Needed: the plate between a robot's elbow neck and the gear case of its forearm drive, 40 a year. Positions in mm from the hollow reducer's axis, across and up, seen from the neck:

- Gear seal 47 at (0, 0); cable liner, M3 at (±21, 18).
- Servo on the neck side at (0, -50): pilot 50, four M4 on a 70 circle.
- Neck and case: 104 x 150, corners 40, centred at (0, -23); ears 148 x 58 at (0, -13).
- M5 screws through all: (±41, -68), (±67, -32), (±67, 6). Dowels 5: (±41, -45).
- Case threads M5: (±41, ±23); heads flush on the neck side.
- Wire feeder, 3.2 kg, 110 x 76, at (-165, -72): 16 mm inlet, four 9 mm insulating bushes at ±40, ±25, as its case can carry welding current and must not touch the plate. Its weight acts 79 ahead of the plate; allow 5 g.

The gears run in oil.

One flat plate can close the gear case, hold the motor and carry the feeder, so I cut it by laser from 6 mm S235. Afterwards the M3 and M4 holes are drilled and tapped, the case screws' holes countersunk, the motor's pilot and the seal's seat bored, and the dowel holes reamed together with the gear case: they keep the gears' centres 50 mm apart.

The outline follows the neck with its ears and grows a wing toward the feeder, 71 mm high where it leaves the neck. With the forearm upright, 5 g on 3.2 kg push 157 N at 113 mm from there: 17.7 N m, or 42 MPa in 6 mm steel. Aluminium would take that too, but it would bend three times as far under the feeder.

Steel also helps between the two large bores. On 50 mm centres, 50 and 47 mm leave a web of only 1.5 mm, the plate's weakest place. The four case screws are countersunk, so the neck's face stays free. The liner's M3 threads and the motor's upper two M4 run through into the oil, which fills a 74 mm bore round the reducer's axis. Their screws must go in with thread sealant, and the plate's joints with case and motor are bedded in sealant too. The feeder's inlet gets a 28 mm hole, 6 mm clear all round. The bushes keep only the feeder's screws off the steel, so a 4 mm insulating plate must go between its case and the wing; the 79 mm include it.

The part in CadQuery (millimetres):

```python
"""A4 motor plate. Its wing carries the wire feeder.
The reducer's axis lies at x = 0, y = 150; z = 0 is the gear case's side, z = 6 the neck's."""

import math
import cadquery as cq

CLEARANCE = {3: 3.4, 4: 4.5, 5: 5.5, 6: 6.6, 8: 9, 10: 11, 12: 13.5, 16: 17.5, 20: 22}  # ISO 273 medium
SUNK_HEAD = {4: 9, 5: 11.2, 6: 13.4, 8: 17.9, 10: 22.4, 12: 26.9}  # ISO 10642
LEAD_IN = 0.5
WRIST_SERVO = {"pilot": 50, "pcd": 70, "m": 4}
ROLL_MODULE = 1
ROLL_TEETH = 50
ELBOW_OFFSET = 150
MOTOR_PLATE_T = 6
NECK_SECTION = (104, 150, 40)
NECK_MID = 127
A4_MOTOR_Z = ELBOW_OFFSET - ROLL_MODULE * ROLL_TEETH
LINER_SCREWS = [(-21, 18), (21, 18)]
A4_SEAL = (40, 47, 4)
NECK_SCREWS, NECK_PINS = [(side * x, z) for side in (-1, 1) for x, z in ((41, 82), (67, 118), (67, 156))], [(-41, 105), (41, 105)]
NECK_EARS = (148, 58, 6)
NECK_EAR_Z = 137
FEEDER_AT = (-165, 78)
WIRE_INLET = 16
FEEDER_BUSH_D = 9


def polar(radius, angle):
    return radius * math.cos(math.radians(angle)), radius * math.sin(math.radians(angle))


def around(spots, centre):
    return [(u + centre[0], v + centre[1]) for u, v in spots]


def circle_of(n, pcd, centre=(0, 0)):
    """A bolt circle whose holes straddle the first axis."""
    return around([polar(pcd / 2, 360 * (k + 0.5) / n) for k in range(n)], centre)


def corners(u, v, centre=(0, 0)):
    return around([(-u, -v), (u, -v), (u, v), (-u, v)], centre)


A4_PLATE_SCREWS = corners(41, 23, (0, ELBOW_OFFSET))
A4_AT = (0, ELBOW_OFFSET)
FEEDER_SCREWS = corners(40, 25)


def oblong(w, h, radius, y):
    return cq.Workplane("XY").center(0, y).rect(w, h).extrude(MOTOR_PLATE_T).edges("|Z").fillet(radius)


x, z = FEEDER_AT
wing = (
    cq.Workplane("XY")
    .polyline([(0, 60), (0, 125), (x - 55, z + 36), (x - 55, z - 36), (x + 55, z - 36)])
    .close()
    .extrude(MOTOR_PLATE_T)
    .edges("|Z and <X")
    .fillet(8)
    .edges(cq.selectors.NearestToPointSelector((x + 55, z - 36, MOTOR_PLATE_T / 2)))
    .fillet(20)
)

plate = oblong(*NECK_SECTION, NECK_MID).union(oblong(*NECK_EARS, NECK_EAR_Z)).union(wing)

plate = (
    plate.faces(">Z")
    .workplane(origin=(0, 0, MOTOR_PLATE_T))
    .pushPoints([(0, A4_MOTOR_Z)])
    .cskHole(WRIST_SERVO["pilot"], WRIST_SERVO["pilot"] + 2 * LEAD_IN, 90)
    .pushPoints([A4_AT])
    .hole(A4_SEAL[1])  # H8
    .pushPoints(around(LINER_SCREWS, A4_AT))
    .hole(3)
    .pushPoints(NECK_PINS)
    .hole(5)  # the dowels keep the gears' centres 50 apart
    .pushPoints([FEEDER_AT])
    .hole(WIRE_INLET + 12)
    .pushPoints(circle_of(4, WRIST_SERVO["pcd"], (0, A4_MOTOR_Z)))
    .hole(WRIST_SERVO["m"])
    .pushPoints(NECK_SCREWS)
    .hole(CLEARANCE[5])
    .pushPoints(A4_PLATE_SCREWS)
    .cskHole(CLEARANCE[5], SUNK_HEAD[5], 90)
    .pushPoints(around(FEEDER_SCREWS, FEEDER_AT))
    .hole(FEEDER_BUSH_D + 0.2)
)

result = plate
```
